Close the top of a flat ABS water tank for good, and give the owner a place to fill it.

Datum: the centre of curvature of the tank's rear wall, at rim height; y to the rear, z up.

- The rim's outside is an arc of 165 mm radius, cut by straight sides at x = ±108 and a straight front at y = 107.5. The front corners have a 4 mm radius. The walls are 1.8 mm thick.
- The tank slides in under a ceiling at z = 2.3, so nothing may stand higher.
- A silicone plug closes the filling hole, centred at y = 135. Its neck is 16.6 mm across, its flange 22 mm across and 1.6 mm thick.

The joint must stay tight when the full tank, 0.22 kg of water, is carried tilted. 60,000 tanks a year.

The lid is ABS like the tank, so the two can be welded by ultrasound. Such a weld can be tight without a gasket or screws, and the tank never needs opening there.

A plate that met the rim flat on flat, with no ridge to melt first, couldn't be relied on to weld tight. So the plate's underside has a ridge of triangular section, 0.8 mm wide and 0.4 mm high, that runs all round 0.9 mm in from the edge, over the middle of the wall. Melted and spread over the 1.8 mm wall, its 0.17 mm² lifts the lid by 0.09 mm.

A 1.8 mm plate follows the rim's outline and, once welded, leaves 0.4 mm under the ceiling. A rib 1.2 mm thick and 2 mm deep runs round inside the walls with 0.1 mm of play. It centres the lid before welding and stiffens its edge.

The plug's flange would foul the ceiling if it lay on top. So the filling place is a dish, 24 mm across and 1.8 mm deep, which hides the 1.6 mm flange and leaves room for a fingernail. The dish's floor is 1.8 mm thick, with a 16 mm hole that grips the 16.6 mm neck. The lid leaves its mould straight, without slides.

The part in CadQuery (millimetres):

```python
"""Tank lid. Here the tank's rim, the brief's z = 0, lies at z = 40.5."""

import math
import cadquery as cq

BODY_R = 165
TANK_HALF = 108
TANK_Y = 107.5
TANK_TOP = 40.5
FILL_AT = (0, 135)


def tank_outline(inset=0, z=TANK_TOP):
    """At the tank's rim; it narrows downward."""
    x, y = TANK_HALF - inset, TANK_Y + inset
    body_r = BODY_R - inset
    y_side = math.sqrt(body_r**2 - x**2)
    r = 4 - inset if inset < 3 else 1
    return (
        cq.Workplane("XY", origin=(0, 0, z))
        .moveTo(-x + r, y)
        .lineTo(x - r, y)
        .tangentArcPoint((x, y + r), relative=False)
        .lineTo(x, y_side)
        .threePointArc((0, body_r), (-x, y_side))
        .lineTo(-x, y + r)
        .tangentArcPoint((-x + r, y), relative=False)
        .close()
    )


def disc(r, at, z):
    return cq.Workplane("XY", origin=(0, 0, z)).moveTo(*at).circle(r)


lid = tank_outline().extrude(1.8)

# Ridge that melts first in the weld, over the middle of the tank's wall; its tip is 0.03 wide
lean = 0.4 * math.tan(math.radians(44))
ridge = (
    tank_outline(0.5).extrude(-0.4, taper=44)
    .cut(tank_outline(1.3 - lean, TANK_TOP - 0.4).extrude(0.4, taper=44))
)
rib = tank_outline(1.9).extrude(-2).cut(tank_outline(3.1).extrude(-2))

result = (
    lid.union(ridge)
    .union(rib)
    .union(disc(13.6, FILL_AT, TANK_TOP).extrude(-1.8))
    .cut(disc(12, FILL_AT, TANK_TOP).extrude(2))
    .cut(disc(8, FILL_AT, TANK_TOP - 3).extrude(4))
)
```
